A radiator grille is wanted for a toy car's nose: a silver mesh with dark holes and a small round badge, seen from arm's length. 400,000 a year.

Measure from the surround's front face, and up from axle height.

- The opening is an arch 17 mm wide, from 4 mm below axle height to 7.4 mm above, with its sides straight below -1.5 mm. Above that it is half a superellipse of exponent 2.6, fuller at the corners than a plain ellipse. The wall is 1.2 mm thick.
- Behind the wall, the surround's hollow is 20.4 mm wide and rises to 9.1 mm.
- A lamp lens crosses behind, 2.2 mm back from the front face.
- The part goes in from inside.
- The nose strikes chair legs, so the mesh should not be the first thing to touch, and a child must not be able to push it out forwards.

Only 1 mm lies between the wall and the lens, so the part is a thin plate with a plug in front. The plate is 0.9 mm thick and 0.8 mm larger than the opening all round. It gives the glue a ledge and cannot pass out through the front.

The plug fits the arch with 0.15 mm of gap and stops 0.7 mm below the surround, which takes the knocks.

Real holes would need fragile bars and would show the lens. I mould square pits instead, 0.8 mm wide and 0.3 mm deep on a 1.2 mm diagonal grid. The part is black ABS, and silver is painted on the lattice alone, so the pits stay dark.

The badge is a 2.6 mm disc standing 0.25 mm above the mesh, still below the surround. Everything faces forward or back, so a two-plate tool is enough, gated on the hidden flange.

The model, in build123d:

```python
"""Grille."""

import functools
import math
from build123d import *

WALL = 1.2
DRAFT = 0.6  # degrees, for a peg that is given no draft of its own; the badge has 5
ARCH_FULL = 2.6
GRILLE_HALF, GRILLE_TOP, GRILLE_LOW = 8.5, 7.4, -4
GLUE_GAP = 0.05
MESH_PITCH, MESH_PIT, MESH_DEEP, BADGE_D, BADGE_Z = 1.2, 0.8, 0.3, 2.6, 0.4
GRILLE_SUNK, GRILLE_FLANGE, GRILLE_T = 0.7, 0.8, 0.9


def oval(half, high, full, turn):
    """A point of a full-cornered ellipse; turn runs from 0 to pi over its top."""
    c, s = math.cos(turn), math.sin(turn)
    r = (abs(c) ** full + abs(s) ** full) ** (-1 / full)
    return half * r * c, high * r * s


def spanned(shape):
    """The same shape, its free-form faces cubic with two spans or more each way, which is far quicker to cut."""
    for face in shape.faces().filter_by(GeomType.BSPLINE):
        surface = face.geom_adaptor()
        u0, u1, v0, v1 = surface.Bounds()
        surface.IncreaseDegree(max(surface.UDegree(), 3), max(surface.VDegree(), 3))
        if surface.NbUKnots() == 2:
            surface.InsertUKnot((u0 + u1) / 2, 1, 1e-9)
        if surface.NbVKnots() == 2:
            surface.InsertVKnot((v0 + v1) / 2, 1, 1e-9)
    return shape


def lofted(sections, ruled=False):
    return spanned(Solid.make_loft(sections, ruled or len(sections) == 2))


def swept(wire, way):
    if wire.edges().filter_by(GeomType.BSPLINE):
        return lofted([wire, wire.moved(Location(way))])
    return Solid.extrude(Face(wire), way)


def prism(wire, low, high):
    return swept(wire.moved(Location((0, 0, low))), (0, 0, high - low))


def peg(d, start, end, draft=DRAFT):
    """A boss or core pin along z, d across at its start and drafted toward its end."""
    length = abs(end - start)
    seat = Plane((0, 0, start), x_dir=(1, 0, 0), z_dir=(0, 0, end - start))
    return Solid.make_cone(d / 2, d / 2 - length * math.tan(math.radians(draft)), length, seat)


def shield(half, top, low, foot):
    """The outline of the grille and of its surround: an arch that springs at foot, on legs down to low."""
    points = [(y, foot + z) for y, z in (oval(half, top - foot, ARCH_FULL, math.pi * j / 12) for j in range(13))]
    leg = [(half + 0.02 * t * (foot - low), foot - t * (foot - low)) for t in (1, 0.5)]
    points = [Vector(p) for p in (*leg, *points, *[(-y, z) for y, z in leg[::-1]])]
    return Wire([Edge.make_spline(points, parameters=list(range(len(points)))), Edge.make_line(points[-1], points[0])])


@functools.cache
def make_grille():
    """Built on its own face: z forward, with the face of the surround at z = 0. It is black, with silver on its lattice."""
    back, foot = -WALL - GLUE_GAP, -1.5
    with BuildPart() as grille:
        add(prism(shield(GRILLE_HALF + GRILLE_FLANGE, GRILLE_TOP + GRILLE_FLANGE, GRILLE_LOW - GRILLE_FLANGE, foot), back - GRILLE_T, back))
        add(prism(shield(GRILLE_HALF - 0.15, GRILLE_TOP - 0.15, GRILLE_LOW + 0.15, foot), back, -GRILLE_SUNK))
        field = Face(shield(GRILLE_HALF - 0.4, GRILLE_TOP - 0.4, GRILLE_LOW + 0.4, foot))
        places = [Location((0, BADGE_Z, -GRILLE_SUNK), 45) * place for place in GridLocations(MESH_PITCH, MESH_PITCH, 17, 17).local_locations]
        with Locations(*[place for place in places if field.is_inside((place.position.X * 1.04, place.position.Y * 1.04))]):
            Box(MESH_PIT, MESH_PIT, 2 * MESH_DEEP, mode=Mode.SUBTRACT)
        with Locations((0, BADGE_Z)):
            add(peg(BADGE_D, -GRILLE_SUNK - MESH_DEEP - 0.1, 0.25 - GRILLE_SUNK, 5))
    return grille.part


result = make_grille()
```
